Design the end connection of a horizontal beam in a parking tower's side frame. The beam is a tube 100 wide and 150 high, and it meets a column web 10 mm thick at right angles. Taking the beam's axis as datum, the web has two 22 mm holes for M20 bolts, 115 mm above and below. The column's outer flange starts 68 mm to one side. A rail 420 mm to the other side carries the cars; at worst, 13 kN of its load comes to this end, with the twist that the offset causes. The work is outdoors, and 4,800 are needed a year.

Twist governs, not weight: 13 kN x 0.42 m = 5.5 kN m. Over bolts 230 mm apart that is 24 kN sideways on each, and with 6.5 kN of weight about 25 kN in all.

A laser-cut S235 plate, 12 mm thick, is welded across the tube's end. The bolts bear on it with 25,000 / (20 x 12) = 104 MPa, less than on the thinner web. The plate is 110 wide, so 5 mm stands out on each side of the tube for a fillet weld, and 13 mm remains to the column flange. Its height of 300 leaves 35 mm from each hole's centre to the edge. The holes lie 40 mm beyond the tube's top and bottom, which lets a socket onto the M20 nuts. The plate is symmetrical, so it can't be welded on the wrong way up. At 4,800 a year, a flat profile with two holes and no bend suits the laser.

The model, in build123d:

```python
"""Side plate."""

from build123d import *

SIDE_PLATE, SIDE_BOLT_Z = (110, 300, 12), 115
CLEAR = {3: 3.2, 6: 6.6, 8: 9, 12: 13.5, 14: 16, 16: 17.5, 20: 22, 24: 26}
CUT = Mode.SUBTRACT


def plate(plane, size, *patterns, corner=0):
    """A rectangular plate about a plane; patterns: (diameter, centres)."""
    with BuildPart() as p:
        with BuildSketch(plane) as outline:
            Rectangle(*size[:2])
            if corner:
                fillet(outline.vertices(), corner)
            for d, centres in patterns:
                with Locations(*centres):
                    Circle(d / 2, mode=CUT)
        extrude(amount=size[2] / 2, both=True)
    return p.part


result = plate(Plane.XZ, SIDE_PLATE, (CLEAR[20], [(0, -SIDE_BOLT_Z), (0, SIDE_BOLT_Z)]), corner=10)
```
